- Cross wall of a vehicle's welded chassis, ahead of the drive wheels. It stiffens the floor plate and lets cables through.
- Datum: floor level on the centre line.
- Stands on the floor plate at z = 33, between side plates whose inner faces lie at x = ±298. All are welded.
- Two cable shelves rest on its top at z = 195.2, with M4 screws at x = ±270 and ±288.
- The lift's feet press on the floor plate at x = ±91, and the front casters carry at x = ±205. In a hard stop, with the load off centre, about 2,600 N a side passes between them.
- Cables that move with the lift cross within 100 mm of the centre, down to z = 90. Those of each wheel motor cross between x = 145 and 265, z = 70 to 165. One fixed data cable with its plug crosses at x = 62, z = 54.
- Needed: 300 a year.

A flat wall with large openings is a laser job. It is 7.94 mm S355, thick enough to take the shelves' M4 threads in its top edge.

The moving lift cables get an open notch 224 mm wide, down to z = 85. Being open above, it lets them be laid in rather than threaded. Each wheel's cables get a window of 134 × 110 mm. All these corners have 16 mm radii, which spare the steel. A 40 × 24 mm slot near the floor passes the data plug.

The laser leaves sharp edges, and the 16 mm radii, which lie in the plane of the wall, don't blunt them. The moving cables cross at least 5 mm clear of notch, windows and slot, but in fitting, cables are drawn over these edges and hands reach in. So all edges of both faces are broken by 0.2 mm. They are brushed before welding, as the wall is too large for the tumbler.

The band under the notch is the weak place, at the slot. The moment there is 2,600 N × 114 mm = 296 N m. With 9 mm of steel left below the slot and 19 above, the stress is about 120 MPa, without counting the floor plate welded to it. S355 yields at 355.

The model, in build123d:

```python
"""Bulkhead. Drawn flat: Y is the height above the floor."""

import math
from build123d import *

T5 = 4.76
T8 = 7.94
WALL = 3
TOP_Z = 248
FLOOR = 33  # top of the base plate
BULKHEAD_X = 298
BULKHEAD_Y = 187
COVER_PILLAR_H = 45
FRAME_Z, WALL_Y = TOP_Z - WALL - COVER_PILLAR_H - T5, BULKHEAD_Y + T8 / 2
SHELF_BOLTS = [(x, k * WALL_Y) for x in (270, 288) for k in (-1, 1)]
SILL_X, SILL_Z, WINDOW_X, WINDOW_Z, DATA_X, DATA_Z = 112, 85, (138, 272), (62, 172), 62, 54  # cable ways
EDGE_BREAK = 0.2  # brushed, for the cables and hands that pass through
HUNG = (Align.CENTER, Align.CENTER, Align.MAX)
LEFT = (1, 0, 0)
BACK = (0, 1, 0)


def facing(point, way, x=None):
    """A place at point whose Z points that way."""
    return Plane(point, x_dir=x or (BACK if abs(way[0]) > 0.9 else LEFT), z_dir=way).location


def holes(d, depth, places, sink=0):
    """Drills the piece being built at each place, against its Z."""
    with Locations(*places):
        Cylinder(d / 2, depth, align=HUNG, mode=Mode.SUBTRACT)
        if sink:
            Cone(d / 2, sink / 2, (sink - d) / 2, align=HUNG, mode=Mode.SUBTRACT)


SHELF_THREADS = [facing((math.copysign(x, y), FRAME_Z, T8 / 2), BACK) for x, y in SHELF_BOLTS]

with BuildPart() as wall:
    with BuildSketch():
        with Locations((0, FLOOR)):
            Rectangle(2 * BULKHEAD_X, FRAME_Z - FLOOR, align=(Align.CENTER, Align.MIN))
        with Locations((0, FRAME_Z)):
            RectangleRounded(2 * SILL_X, 2 * (FRAME_Z - SILL_Z), 16, mode=Mode.SUBTRACT)
        for k in (-1, 1):
            with Locations((k * sum(WINDOW_X) / 2, sum(WINDOW_Z) / 2)):
                RectangleRounded(WINDOW_X[1] - WINDOW_X[0], WINDOW_Z[1] - WINDOW_Z[0], 16, mode=Mode.SUBTRACT)
        with Locations((DATA_X, DATA_Z)):
            SlotOverall(40, 24, mode=Mode.SUBTRACT)
    extrude(amount=T8)
    chamfer([edge for face in wall.faces().filter_by(Axis.Z) for edge in face.edges()], EDGE_BREAK)
    holes(4, 9, SHELF_THREADS)

result = wall.part
```
